- Sits inside a thin-walled can, joins a figure's two shoulders, and takes the screw that holds its head on.
- Datum: the can's axis at shoulder height.
- Two stems enter along one diameter, one from each side. Each is 9.7 mm round with a flat 3.85 mm above its centre, and ends 18 mm from the axis. They are glued.
- A sheet collar lies 31 mm above the datum. A 3.5 × 16 tapping screw comes down through it on the axis and reaches 14.8 mm below it.
- The can is 71.5 mm inside its beads, but the part must go in through a 66 mm mouth.
- Posing an arm puts 520 N·mm on its stem, in any direction.
- 50 needed each year, used indoors.

The part has to carry one arm's moment across to the far wall of the can, so it is a straight tube from shoulder to shoulder with a post in the middle. At 50 a year that T shape, bored through, suits sintered PA12, printed with the post upright.

The tube is 64 mm long and 13 mm thick. Its end corners lie √(32² + 6.5²) = 32.7 mm from the axis and pass the mouth's 33 mm radius. Each stem gets 32 − 18 = 14 mm of glued length.

The bore is 10 mm with a flat 4 mm above centre, which leaves 0.3 mm on the diameter for epoxy and keys both stems the same way up. A 0.5 mm chamfer starts them. In the 1.5 mm wall, 520 N·mm gives about 4 MPa.

The post is 11 mm thick and ends under the collar. Its 2.8 mm pilot is countersunk to 4 mm and runs down into the bore, so loose powder can be cleared.

The part in OpenSCAD (millimetres):

```openscad
// Yoke. Lies along x from shoulder to shoulder, so that an arm's moment goes to both walls of the can; its post stands under the collar.

$fn = 96;
eps = 0.01;

tin = 0.18;  // gauge
seam_h = 3;
torso_h = 109;
collar_h = 9.5;
collar_dish = 0.6;
foot_h = 9;
foot_dish = 0.8;
gasket_t = 0.5;
gasket_squeeze = 0.1;  // the neck screw draws the collar's gasket onto the can's rim
leg_h = 40;
neck_hole_d = 4;
nylon_pilot_d = 2.8;
// passes the can's mouth; joins the shoulders and takes the neck screw
yoke_l = 64;
yoke_d = 13;
neck_post_d = 11;
lead_in = 0.5;
ankle_z = foot_h - foot_dish;
hip_z = ankle_z + leg_h;
torso_z = hip_z - seam_h;
collar_z = torso_z + torso_h - gasket_squeeze + gasket_t + tin - collar_h;
head_z = collar_z + collar_h - collar_dish;
shoulder_z = 123;
socket_d = 10;
socket_flat = 4;
post_h = head_z - tin - shoulder_z;

// The yoke's bore, or with play a shoulder cap's stem; the flat, toward -x, keys the one to the other.
// Negative play widens the bore.
module socket_section(play = 0) {
    difference() {
        circle(d = socket_d - play);
        translate([play / 2 - socket_flat - socket_d, -socket_d / 2])
            square(socket_d);
    }
}

// The bore along z, with a lead-in at each end.
module bore() {
    linear_extrude(yoke_l + 2 * eps, center = true)
        socket_section();
    for (end = [0, 1])
        mirror([0, 0, end])
            hull() {
                translate([0, 0, yoke_l / 2 - lead_in - eps])
                    linear_extrude(eps)
                        socket_section();
                translate([0, 0, yoke_l / 2])
                    linear_extrude(eps)
                        socket_section(-2 * lead_in);
            }
}

// The neck screw's pilot, with a 90 degree countersink at the post's top.
module pilot_hole() {
    sink_h = (neck_hole_d - nylon_pilot_d) / 2;
    cylinder(d = nylon_pilot_d, h = post_h + eps);
    translate([0, 0, post_h - sink_h])
        cylinder(r1 = nylon_pilot_d / 2, r2 = neck_hole_d / 2 + eps, h = sink_h + eps);
}

module yoke() {
    difference() {
        union() {
            rotate([0, 90, 0])
                cylinder(d = yoke_d, h = yoke_l, center = true);
            cylinder(d = neck_post_d, h = post_h);
        }
        rotate([0, 90, 0])
            bore();
        pilot_hole();
    }
}

yoke();
```
